- Four of these keep a drone's landing float at its distance below the body.
- Above: the body's 2 mm aluminium floor, with an M6 nut fixed in it.
- Below: a 9 mm plywood tray, through which an M6 screw comes up.
- Gap between floor and tray: 12.5 mm. Rubber feet beside the spacers, on a layer of cloth, fill the same gap and should only just touch.
- Each screw clamps with about 1 kN, and a hard landing adds 400 N.
- Wet grass, rain and dust.
- 20 a year.

The length is the part's whole purpose. At 12.5 mm the rubber feet just touch, and the screws pull against metal instead of squeezing rubber, so they stay tight.

The plywood sets the diameter. With 20 mm outside, a 6.6 mm bore and 0.5 mm chamfers, 238 mm² rests on the tray. 1.4 kN on that is 6 MPa, which the wood can bear without a dent. A sleeve just wider than the screw would sink in.

It is turned from 6061 bar, where facing both ends gives four equal lengths and square seats. Aluminium suits the floor that it touches and needs no coating.

The part in build123d (millimetres):

```python
"""Foot spacer."""

from functools import cache
from build123d import *

CLEAR = {3: 3.4, 4: 4.5, 5: 5.5, 6: 6.6, 8: 9}
LEAD_IN = 0.5
FLOOR_Z = 250
FOOT = 12
CLOTH = 0.5
TRAY_TOP = FLOOR_Z - FOOT - CLOTH


def chamfered(profile):
    """Corners (diameter, z) or (diameter, z, chamfer) of a turned section as points (radius, z)."""
    corners, points = [Vector(p[0] / 2, p[1]) for p in profile], []
    for k, corner in enumerate(corners):
        near = (corners[k - 1], corners[(k + 1) % len(corners)])
        points += [corner + (other - corner).normalized() * profile[k][2] for other in near] if len(profile[k]) > 2 else [corner]
    return [(p.X, p.Y) for p in points]


def half_section(profile):
    with BuildSketch(Plane.XZ) as section:
        with BuildLine():
            Polyline(chamfered(profile), close=True)
        make_face()
    return section.sketch


def turned(profile):
    with BuildPart() as piece:
        revolve(half_section(profile), Axis.Z)
    return piece.part


def ring(bore, outside, length, edge=0.3):
    return [(bore, 0, edge), (outside, 0, edge), (outside, length, edge), (bore, length, edge)]


FOOT_SPACER = ring(CLEAR[6], 20, FLOOR_Z - TRAY_TOP, LEAD_IN)


@cache
def make_foot_spacer():
    return turned(FOOT_SPACER)


result = make_foot_spacer()
```
